This is the vessel of a jam pan: it boils 6 litres, shows the volume and pours. Heights are from the hob, angles from the pouring direction.

- Below: a heat-spreading base, bonded under the floor at 4.5 mm. It arches up 0.4 mm within radius 107 and needs a flat seat to radius 110.
- Sides: two lugs at ±90°, on an upright outside face of radius 150.8, from 127 to 163 mm. Each has two 6 mm rivets at 145 mm, 8° either side. Above 157 mm the lugs step out to radius 159.8.
- Back: a handle on two 5 mm rivets at 141 mm, 15° either side of 180°.
- Above: the carrying wire sinks to 170 mm.

Each lug lifts with 75 N, the back handle with 100 N. Keep 45 mm of wall above 6 litres. Litres and pints must be readable inside. Limit: 1.4 kg. Acid fruit, 105 °C, dishwashers. 40,000 a year.

Acid fruit and dishwashers point to stainless 304, and 40,000 a year to deep drawing. At 0.8 mm the body weighs about 1.25 kg; at 1 mm it would weigh 1.56 and miss the limit.

The floor is about 235 mm across, which leaves the base its flat seat inside a 9 mm corner. A 15.5° cone widens to an upright band of 300 mm inside, where the lugs and handle sit. Six litres reach 114 mm and the rim is at 168, so 54 mm stays free and the carrying wire still passes.

The rim is rolled through 300° into a 5 mm bead. It hides the cut edge, stiffens the mouth and reaches radius 155, inside the lugs' step. A V-shaped lip stands 10 mm further out.

Holes of 6.2 and 5.2 mm let the rivets in and are pierced after drawing. The scale is etched only 0.05 mm deep, with each tick placed by calculated volume; the numerals have still to be added.

CAD program (CadQuery, mm):

```python
"""Body."""

from math import acos, cos, degrees, pi, radians, sin, sqrt, tan
import cadquery as cq

DISC_T = 4
CAP_T = 0.5
HOLLOW, HOLLOW_R = 0.4, 107  # all three layers arch up, so that the pan stands on the base's edge
BASE_H = CAP_T + DISC_T
HEIGHT = 168
WALL = 0.8
BAND_R, BAND_Z, BAND_BLEND = 150, 123, 15  # the upright band, and where it meets the cone
FLARE = 15.5
CORNER_R = 9
BEAD_R = 2.5
BEAD_TURN = 300  # how far the rim is rolled under
LIP, LIP_R = 10, 6  # how far the pouring lip stands out, and its tip's radius
FLOOR_Z, BEAD_Z = BASE_H + WALL, HEIGHT - BEAD_R
BAND_OUT = BAND_R + WALL
LIP_HALF = degrees(acos((BAND_R - LIP_R) / (BAND_R + LIP - LIP_R)))
LITRE, PINT = 1e6, 568261  # mm3
HALF_LITRES, HALF_PINTS = range(2, 18), range(4, 31)
TICK_LONG, TICK_SHORT = 9, 5
TICK_W, TICK_DEPTH = 0.7, 0.05  # etched
LUG_Z = 145
LUG_SPREAD, LUG_HOLE = 8, 6.2  # degrees round the band to each rivet, and its hole
HELPER_Z = 141
HELPER_SPREAD, HELPER_HOLE = 15, 5.2

LUG_SEATS = [(side + way * LUG_SPREAD, LUG_Z) for side in (-90, 90) for way in (-1, 1)]
HELPER_SEATS = [(180 + way * HELPER_SPREAD, HELPER_Z) for way in (-1, 1)]


def polar(r, angle):
    return r * cos(radians(angle)), r * sin(radians(angle))


def on_band(angle, z):
    """A place on the band, with z pointing outward and y up."""
    x, y = polar(1, angle)
    return cq.Workplane(cq.Plane(origin=(BAND_R * x, BAND_R * y, z), xDir=(-y, x, 0), normal=(x, y, 0)))


def cone_radius(z):
    return BAND_R - (BAND_Z - z) * tan(radians(FLARE))


def level(volume):
    """The height that a volume of liquid reaches."""
    slope, floor_r = tan(radians(FLARE)), cone_radius(FLOOR_Z)
    cone = pi * (BAND_R**3 - floor_r**3) / (3 * slope)
    if volume > cone:
        return BAND_Z + (volume - cone) / (pi * BAND_R**2)
    return FLOOR_Z + ((floor_r**3 + 3 * slope * volume / pi) ** (1 / 3) - floor_r) / slope


TICKS = sorted((level(n * unit / 2), side * (TICK_SHORT if n % 2 else TICK_LONG))
               for halves, unit, side in ((HALF_LITRES, LITRE, 1), (HALF_PINTS, PINT, -1)) for n in halves)


def lip_line(path, out):
    """The V of the lip at the rim, `out` beyond the inside: two tangents of the band and a round tip."""
    centre = BAND_R + LIP - LIP_R
    start, middle, end = [(centre + x, y) for x, y in
                          (polar(LIP_R + out, angle) for angle in (-LIP_HALF, 0, LIP_HALF))]
    return path.lineTo(*start).threePointArc(middle, end).lineTo(*polar(BAND_R + out, LIP_HALF))


def hollow(z):
    """The room under a face of the base whose edge lies at height z."""
    arch_r = (HOLLOW_R**2 + HOLLOW**2) / (2 * HOLLOW)
    middle = (HOLLOW_R / 2, z + HOLLOW - arch_r + sqrt(arch_r**2 - (HOLLOW_R / 2) ** 2))
    return (
        cq.Workplane("XZ")
        .moveTo(0, z + HOLLOW)
        .threePointArc(middle, (HOLLOW_R, z))
        .lineTo(HOLLOW_R, z - HOLLOW)
        .lineTo(0, z - HOLLOW)
        .close()
        .revolve(360, (0, 0, 0), (0, 1, 0))
    )


def pan_form(out):
    """The room in the pan up to the bead, grown by `out`."""
    slant, crease = tan(radians(FLARE / 2)), LIP_HALF * LIP_R / BAND_R
    corner = (cone_radius(FLOOR_Z - out + out * slant) + out, FLOOR_Z - out)
    waist, root = (BAND_R + out, BAND_Z - out * slant), BAND_Z + BAND_BLEND * slant
    reach = (BAND_BLEND + out) * slant  # from the waist to either end of its blend
    r = BAND_R + out

    bowl = (
        cq.Workplane("XZ")
        .moveTo(0, FLOOR_Z - out)
        .lineTo(*corner)
        .lineTo(waist[0] - reach * sin(radians(FLARE)), waist[1] - reach * cos(radians(FLARE)))
        .tangentArcPoint((r, root), relative=False)
        .lineTo(0, root)
        .close()
        .revolve(360, (0, 0, 0), (0, 1, 0))
        .edges("<Z")
        .fillet(CORNER_R + out)
        .cut(hollow(FLOOR_Z - out))
    )
    band = (
        cq.Workplane("XY", origin=(0, 0, root))
        .moveTo(*polar(r, LIP_HALF))
        .threePointArc((-r, 0), polar(r, -LIP_HALF))
        .close()
        .extrude(BEAD_Z - root)
    )
    lip = (
        cq.Workplane("XY", origin=(0, 0, root))
        .moveTo(*polar(r, -LIP_HALF))
        .threePointArc(polar(r, -(LIP_HALF + crease) / 2), polar(r, -crease))
        .threePointArc((r, 0), polar(r, crease))
        .threePointArc(polar(r, (LIP_HALF + crease) / 2), polar(r, LIP_HALF))
        .close()
        .workplane(offset=BEAD_Z - root)
        .moveTo(*polar(r, -LIP_HALF))
    )
    lip = lip_line(lip, out).close().loft(ruled=True)
    return bowl.union(band).union(lip)


def shell(turn):
    """Floor, wall and rim; the rim is rolled through `turn` degrees."""
    rim = (
        cq.Workplane("XY", origin=(0, 0, BEAD_Z))
        .moveTo(-BAND_R, 0)
        .threePointArc(polar(BAND_R, 270 - LIP_HALF / 2), polar(BAND_R, -LIP_HALF))
    )
    rim = lip_line(rim, 0).threePointArc(polar(BAND_R, 90 + LIP_HALF / 2), (-BAND_R, 0)).close()
    inner_r = BEAD_R - WALL
    bead = (
        cq.Workplane("XZ", origin=(-BAND_R - BEAD_R, 0, BEAD_Z))
        .moveTo(BEAD_R, 0)
        .threePointArc(polar(BEAD_R, turn / 2), polar(BEAD_R, turn))
        .lineTo(*polar(inner_r, turn))
        .threePointArc(polar(inner_r, turn / 2), (inner_r, 0))
        .close()
        .sweep(rim, transition="transformed")
    )
    return pan_form(WALL).cut(pan_form(0)).union(bead)


def scale_lines(ticks):
    """The scale's upright line and its ticks."""
    low, high = ticks[0][0], ticks[-1][0]
    lines = cq.Sketch().push([(0, (low + high) / 2)]).rect(TICK_W, high - low + TICK_W).reset()
    for z, reach in ticks:
        lines = lines.push([(reach / 2, z)]).rect(abs(reach), TICK_W).reset()
    return lines.clean()


marks = (
    cq.Workplane("YZ")
    .placeSketch(scale_lines(TICKS))
    .extrude(-BAND_OUT)
    .intersect(pan_form(TICK_DEPTH))
)
body = shell(BEAD_TURN).cut(marks)
for seats, hole in ((LUG_SEATS, LUG_HOLE), (HELPER_SEATS, HELPER_HOLE)):
    for angle, z in seats:
        body = body.cut(on_band(angle, z).circle(hole / 2).extrude(2 * WALL, both=True))

result = body
```
